- Closes the gap under a roller's radiator, so the fan draws outside air from the grille and not hot air from the engine bay.
- Datum: machine centre; x forward, y left, z up from the ground.
- Radiator: x 150 to 590, outer face y −457, underside z 830. Its legs start 22 mm behind that face.
- Frame side: inner face y −540. Towards the rear, where the frame's edge drops away, the hood's inner face is at about y −543.
- Upright seals, 20 mm thick, stand against both ends of the radiator and need something to stand on.
- The hood opens and shuts past this part and must not catch.
- Warm air, dust, oil mist and vibration. 50 a year.

A sheet-metal tray would rattle against the hood and need brackets. A strip of 20 mm foam is soft, light and simply glued under the radiator. A knife cuts it from flat sheet.

From x 270 forward it is 106 mm wide: 83 mm bridges the gap to the frame, 3 mm is squeezed against it, and 20 mm goes under the radiator as glue area. That stops 2 mm short of the legs.

Its length is 480 mm, 20 mm more than the radiator at each end, so the upright seals stand on it and the corners close.

From x 270 forward, where the frame covers the strip's full height, the outer edge is cut to y −543, 3 mm past the frame's inner face. An edge at y −540 would only just touch the frame, without squeeze, and a frame or a cut that is 1 mm out would open a gap. Behind x 270 the strip is 103 mm wide and ends at y −540. Along this short rear stretch, where the frame drops away and the hood is opposite, about 3 mm stays open. I accept that small leak, because the hood then passes without dragging on the foam.

The model, in OpenSCAD:

```openscad
// Duct bottom. x and y are the machine's; z = 0 is the strip's underside, 810 mm above the ground.

$fn = 96;

FRAME_Y = 550;
SIDE_T = 10;
INNER_Y = FRAME_Y - SIDE_T;
PACK_X = [150, 590];
PACK_Y = [-457, -385];
DUCT_T = 20;  // thickness of the foam, and its overlap under the radiator and past each end
SQUEEZE = 3;  // against the frame, which covers the strip's full height from SQUEEZE_X forward
SQUEEZE_X = 270;

module rectangle(u0, u1, v0, v1) {
    translate([u0, v0])
        square([u1 - u0, v1 - v0]);
}

linear_extrude(DUCT_T)
    union() {
        rectangle(PACK_X[0] - DUCT_T, PACK_X[1] + DUCT_T, -INNER_Y, PACK_Y[0] + DUCT_T);
        rectangle(SQUEEZE_X, PACK_X[1] + DUCT_T, -INNER_Y - SQUEEZE, PACK_Y[0] + DUCT_T);
    }
```
